We need a pull for a flush cabinet door, along the edge where two doors meet.

- The door is a 10 mm acrylic slab, 282 high. Its edge has M3 threads 110 mm above and below mid-height, 12 deep and midway through its thickness.
- From that edge there are 34 mm to the place where the strip must end, 2 short of the cabinet's middle.
- Nothing may stand out in front of the door.
- Behind the strip, at a distance of 6 mm, is a steel frame. Two magnets hold the door shut, 133 above and below the middle. Each is 8 across, in a nylon cap 10 across and 9.5 long overall, whose end must touch the frame. Each pulls about 5 N.
- The operator wears gloves and opens it with his fingertips.
- The same strip fits either door.
- 200 a year.

With nothing allowed in front, the grip has to be sunk into 10 mm of thickness. A slot 140 x 16 mm and 7 deep leaves a 3 mm floor. Fingertips would slip from a plain slot, so it is undercut by 3 mm behind a lip 3 mm thick, and the edge is bevelled by 1. A lip that thin could chip in acrylic; I mill the strip from aluminium flat bar and paint it. The undercut is made with a T-slot cutter that enters through the slot.

The screws go in from the meeting edge, where the other door hides them. Their heads sink 24 mm into 6 mm bores, so M3 x 20 screws clamp 10 mm of metal and reach 10 into the door.

The rear face has two pockets, 10.1 across and 3.5 deep. They leave 6 mm of each cap standing out, which just meets the frame.

CAD program (CadQuery, mm):

```python
"""Handle strip, as on the right door: x runs from the meeting edge to the door, y from the front face to the rear, and z up from mid-height. DOOR_Y and FRAME_Y are measured from the cabinet's front."""

import cadquery as cq


def pair(middle, distance):
    return [middle - distance / 2, middle + distance / 2]


GLUE = 0.1
DOOR_Y = 15
DOOR_T = 10
DOOR_H = 282
HANDLE_W = 34
HANDLE_R = 4
GRIP_X, GRIP_W, GRIP_H, GRIP_DEPTH, GRIP_BEVEL = 16, 16, 140, 7, 1
GRIP_LIP, GRIP_UNDERCUT = 3, 3  # the fingertips hook behind the lip
FRAME_Y = 31
HANDLE_SCREWS, HANDLE_GRIP, MAGNETS = pair(0, 220), 10, pair(0, 266)
MAGNET_L = 8
MAGNET_CAP_D = 10
MAGNET_GAP = 1.5
MAGNET_SEAT = DOOR_Y + DOOR_T + MAGNET_L + MAGNET_GAP - FRAME_Y
CLEAR = {1.6: 1.8, 3: 3.4, 4: 4.5, 5: 5.5, 6: 6.6}
HEAD_ROOM = {3: 6, 4: 8, 5: 10}


strip = (
    cq.Workplane("XY")
    .box(HANDLE_W, DOOR_T, DOOR_H, centered=(False, False, True))
    .edges("|Y and <X")
    .fillet(HANDLE_R)
    .copyWorkplane(cq.Workplane("XZ", origin=(GRIP_X, 0, 0)))
    .slot2D(GRIP_H, GRIP_W, 90)
    .cutBlind(-GRIP_DEPTH)
)
grip_rim = strip.faces("<Y").val().innerWires()
strip = strip.newObject(grip_rim).edges().chamfer(GRIP_BEVEL)

strip = (
    strip
    .copyWorkplane(cq.Workplane("XZ", origin=(GRIP_X, GRIP_DEPTH, 0)))
    .slot2D(GRIP_H + 2 * GRIP_UNDERCUT, GRIP_W + 2 * GRIP_UNDERCUT, 90)
    .cutBlind(GRIP_DEPTH - GRIP_LIP)
    # Counterbored holes for cap screws.
    .copyWorkplane(cq.Workplane(cq.Plane((0, DOOR_T / 2, 0), (0, 1, 0), (-1, 0, 0))))
    .pushPoints([(0, z) for z in HANDLE_SCREWS])
    .cboreHole(CLEAR[3], HEAD_ROOM[3], HANDLE_W - HANDLE_GRIP)
    .copyWorkplane(cq.Workplane("ZX", origin=(HANDLE_W / 2, DOOR_T, 0)))
    .pushPoints([(z, 0) for z in MAGNETS])
    .hole(MAGNET_CAP_D + GLUE, MAGNET_SEAT)
)

result = strip
```
